The foot of a walking frame's leg has to grip wet bathroom floors and be replaceable by hand. It fits on a 28 mm aluminium tube with a 1.2 mm wall; a loose steel washer, 28 mm across and 1.5 mm thick, lies under the tube's end and spreads the load. The leg leans 6° from upright and presses down with up to 260 N. The foot may be up to 45 mm across. Since users lift the frame at every step, it must not drop off. Production needs 200,000 a year.

Grip on a wet floor and a push-on fit both ask for a soft, elastic material, so the foot is compression-moulded natural rubber. Its socket is 27.2 mm wide and stretches 0.8 mm over the tube. With the washer at the bottom, 23.5 mm of tube is held, with no clip or glue.

The sole is 9 mm thick. A ring groove and a round recess, both 2 mm deep, break it into edges for the wet and leave 7 mm under the washer. The foot is 39 mm across near the floor and narrows toward the top, where the rubber only has to hold the tube.

I keep the sole square to the tube so that the foot fits in any position. On a leg leaning 6° it therefore lands on its edge first, which has a 2 mm radius, and beds down under load. How fully it does so needs a test. The socket has no drain, so water that gets in dries slowly.

The model, in FreeCAD:

```python
"""Tip."""

import FreeCAD as App
import Part
from FreeCAD import Vector

EXT_D = 28
TIP_D, TIP_H, TIP_EDGE = 39, 34, 2
SOLE = 9
TIP_STRETCH = 0.8

r, socket = TIP_D / 2, (EXT_D - TIP_STRETCH) / 2
points = [(0, 0), (r, 0), (r, 11), (r - 1.8, TIP_H - 6), (socket + 1.8, TIP_H), (socket, TIP_H), (socket, SOLE), (0, SOLE)]
profile = Part.makePolygon([Vector(x, 0, z) for x, z in points + points[:1]])
tip = Part.Face(profile).revolve(Vector(0, 0, 0), Vector(0, 0, 1), 360)
outline = [e for e in tip.Edges if isinstance(e.Curve, Part.Circle) and e.Curve.Radius > r - 2]
tip = tip.makeFillet(TIP_EDGE, outline)

# tread
tip = tip.cut(Part.makeCylinder(14, 2).cut(Part.makeCylinder(11, 2)))
tip = tip.cut(Part.makeCylinder(6, 2))

result = tip
Part.show(result)
```
